- Closes the rear of a reducer's output cage and carries the rear ends of two crankshafts.
- All depths run rearward from the face where it meets the carrier's posts.
- Six posts, 20 mm thick, on an 85 mm circle: those at (0, ±42.5) have holes for 12 mm dowels, those 40° to either side are tapped M10, 20 mm deep.
- 38 balls of 8.5 mm run round it on a 129 mm circle at depth 5, contact angle 40°, touching their outer ring on the carrier's side. No inner ring is supplied. Load 12 kN.
- Crank bearing cups, 35 × 10 mm, at (±36, 0), backs at depth 10.75, each followed by a 1 mm shim and a 35 × 1.5 bore circlip. They go in after the plate is fixed.
- A 22.5 mm pinion passes through the centre.
- The carrier has a 6 mm pin hole in its front face, at (0, 30).
- Torque to the posts: 206 N m, five times that in emergencies.
- The housing's floor lies at depth 25. Make 5,000 a year.

Since no inner ring is supplied, the balls run on the plate itself. It is forged from 100Cr6, and its raceway is induction hardened and ground together with the carrier's, so both rows share one axis.

The plate is 21 mm thick. M10 × 25 screws sit in 18 mm counterbores with 8 mm of steel under their heads, which end below the rear surface. At about 36.5 kN each, their friction holds some 745 N m. The two dowels take the other 285 N m of an emergency stop, in through holes of at most 12.005 mm.

The cup seats, 34.972 mm, run right through so that the cups can be pressed in from behind. A 37 mm groove, 1.6 mm wide, takes each circlip. It leaves 2.5 mm of wall toward the 30 mm centre bore. A small dot shows which way round the plate belongs on its carrier.

CAD program (CadQuery, mm):

```python
"""Rear plate. Heights are counted from its rear face toward the carrier: a depth in the brief is 21 less the height."""

import math
import cadquery as cq

LEAD = 0.5  # chamfer of bores, holes and shaft ends
BREAK = 0.3  # chamfer of small edges
CORNER_R = 1  # inside corners of carrier and rear plate
DRILL_POINT = 140
CRANK_R = 36
STAGE_Z, STAGE_W = 33, 20  # middle and width of the room between the main bearings
STAGE_LOW = STAGE_Z - STAGE_W / 2
MARK_R, MARK_D = 58.5, 2  # a dot on the rear rim
BALL_D = 8.5
BALL_CIRCLE_R = 64.5
BALL_Z = 6
CONTACT_ANGLE = 40
RACE_R = 0.52 * BALL_D
RACE_OFFSET = RACE_R - BALL_D / 2  # from a ball's centre to the raceway's, along the line of contact
RACE_CIRCLE_R = BALL_CIRCLE_R + RACE_OFFSET * math.cos(math.radians(CONTACT_ANGLE))
RACE_Z = BALL_Z - RACE_OFFSET * math.sin(math.radians(CONTACT_ANGLE))
RACE_WRAP = 75  # from the raceway's bottom up to its shoulder
MAIN_PRELOAD = 0.03  # along the axis, over both rows: about 8 kN
SPACER_T = 1
RING_FACE = STAGE_LOW - SPACER_T  # thick face of the rear outer ring
CENTRE_D = 30
INDEX_R, INDEX_D = 30, 6
INDEX_DEPTH = 10
POST_CIRCLE_R, POST_SPREAD = 42.5, 40
PLATE_HIGH = STAGE_LOW - 2
PLATE_RIM_D, PLATE_RIM_H, PLATE_D = 124, 6, 128
PLATE_RECESS_D, PLATE_RECESS = 110, 2
SCREW_HOLE_D = 11
SCREW_SEAT, COUNTERBORE_D, COUNTERBORE_R = 13, 18, 0.5
DOWEL_D = 12
DOWEL_HOLE_D = DOWEL_D + 0.005  # at most: a light drive fit on every m6 dowel, which its own thread can pull
TAPER_OD = 35
TAPER_T = 11.75
CUP_SEAT_D = TAPER_OD - 0.028  # 35 N6, in line through carrier and rear plate: no cup has play
WASHER_T = 1
SHIM_T = 1
REAR_CUP_Z = STAGE_LOW - WASHER_T - TAPER_T
BORE_CLIP_T, BORE_CLIP_GROOVE_D, BORE_CLIP_SLOT = 1.5, 37, 1.6  # DIN 472, 35 x 1.5
BORE_CLIP_Z = REAR_CUP_Z - SHIM_T - BORE_CLIP_T


def polar(radius, angle):
    return radius * math.cos(math.radians(angle)), radius * math.sin(math.radians(angle))


CRANK_POINTS = [(CRANK_R, 0), (-CRANK_R, 0)]
DOWEL_POINTS = [(0, POST_CIRCLE_R), (0, -POST_CIRCLE_R)]
SCREW_POINTS = [polar(POST_CIRCLE_R, side + way * POST_SPREAD) for side in (90, 270) for way in (-1, 1)]
INDEX_POINT = (0, INDEX_R)


def point_length(d, angle=DRILL_POINT):
    return d / 2 / math.tan(math.radians(angle / 2))


def chamfered(outline):
    """The outline's points, with each chamfer cut off its corner."""
    points = []
    for k, corner in enumerate(outline):
        if len(corner) == 2:
            points.append(corner)
            continue
        for other in (outline[k - 1], outline[(k + 1) % len(outline)]):
            share = corner[2] / math.dist(corner[:2], other[:2])
            points.append((corner[0] + share * (other[0] - corner[0]), corner[1] + share * (other[1] - corner[1])))
    return points


def bore(d, mouth, end, lead=LEAD, far_lead=0.0, point=False):
    """The room of a hole along z, from its chamfered mouth to a floor, a drill's point or a second mouth."""
    r, way = d / 2, math.copysign(1, end - mouth)
    near = [(r + lead, mouth), (r, mouth + way * lead)] if lead else [(r, mouth)]
    far = [(r, end - way * far_lead), (r + far_lead, end)] if far_lead else [(r, end)]
    outline = [(0, mouth), *near, *far, (0, end + way * point * point_length(d))]
    return cq.Workplane("XZ").polyline(outline).close().revolve(360, (0, 0, 0), (0, 1, 0))


def at(points, room):
    """The same room at each of the points."""
    return cq.Workplane("XY").pushPoints(points).eachpoint(lambda loc: room.val().moved(loc))


def race_point(angle):
    """The inner raceway at that angle from its bottom; it stands half the preload into its balls."""
    across, along = polar(RACE_R, angle)
    return RACE_CIRCLE_R - across, RING_FACE - (RACE_Z - MAIN_PRELOAD / 2 + along)


# bottom, middle and shoulder of the inner raceway
bottom, middle, shoulder = [race_point(share * RACE_WRAP) for share in (0, 0.5, 1)]
outline = chamfered([
    shoulder, (PLATE_D / 2, shoulder[1] - 1), (PLATE_D / 2, PLATE_RIM_H, LEAD), (PLATE_RIM_D / 2, PLATE_RIM_H), (PLATE_RIM_D / 2, 0, LEAD),
    (0, 0), (0, PLATE_HIGH), (bottom[0], PLATE_HIGH, LEAD), bottom])
plate = (
    cq.Workplane("XZ")
    .moveTo(*bottom)
    .threePointArc(middle, shoulder)
    .polyline(outline[1:-1], includeCurrent=True)
    .close()
    .revolve(360, (0, 0, 0), (0, 1, 0))
)
plate = (
    plate.edges("%CIRCLE")
    .filter(lambda e: math.isclose(e.radius(), PLATE_RIM_D / 2) and abs(e.Center().z - PLATE_RIM_H) < 1e-4)
    .fillet(CORNER_R)
)
plate = plate.cut(bore(PLATE_RECESS_D, 0, PLATE_RECESS))
plate = plate.cut(bore(CENTRE_D, PLATE_RECESS, PLATE_HIGH, far_lead=LEAD))

# seats of the rear cups, with their circlip grooves
plate = plate.cut(at(CRANK_POINTS, bore(CUP_SEAT_D, PLATE_RECESS, PLATE_HIGH, far_lead=LEAD)))
plate = plate.cut(
    cq.Workplane("XY", origin=(0, 0, BORE_CLIP_Z))
    .pushPoints(CRANK_POINTS)
    .circle(BORE_CLIP_GROOVE_D / 2)
    .extrude(BORE_CLIP_SLOT)
)

counterbore = bore(COUNTERBORE_D, PLATE_RECESS, SCREW_SEAT).faces(">Z").edges().fillet(COUNTERBORE_R)
plate = plate.cut(at(SCREW_POINTS, counterbore))
plate = plate.cut(at(SCREW_POINTS, bore(SCREW_HOLE_D, PLATE_HIGH, SCREW_SEAT, BREAK)))
plate = plate.cut(at(DOWEL_POINTS, bore(DOWEL_HOLE_D, PLATE_RECESS, PLATE_HIGH, far_lead=BREAK)))
plate = plate.cut(at([INDEX_POINT], bore(INDEX_D, PLATE_RECESS, PLATE_RECESS + INDEX_DEPTH, point=True)))

# match mark, on the side of the carrier's pin hole: the two are ground as a pair and stay together
plate = plate.cut(cq.Workplane(obj=cq.Solid.makeCone(MARK_D / 2, 0, MARK_D / 2, cq.Vector(0, MARK_R, 0))))

result = plate
```
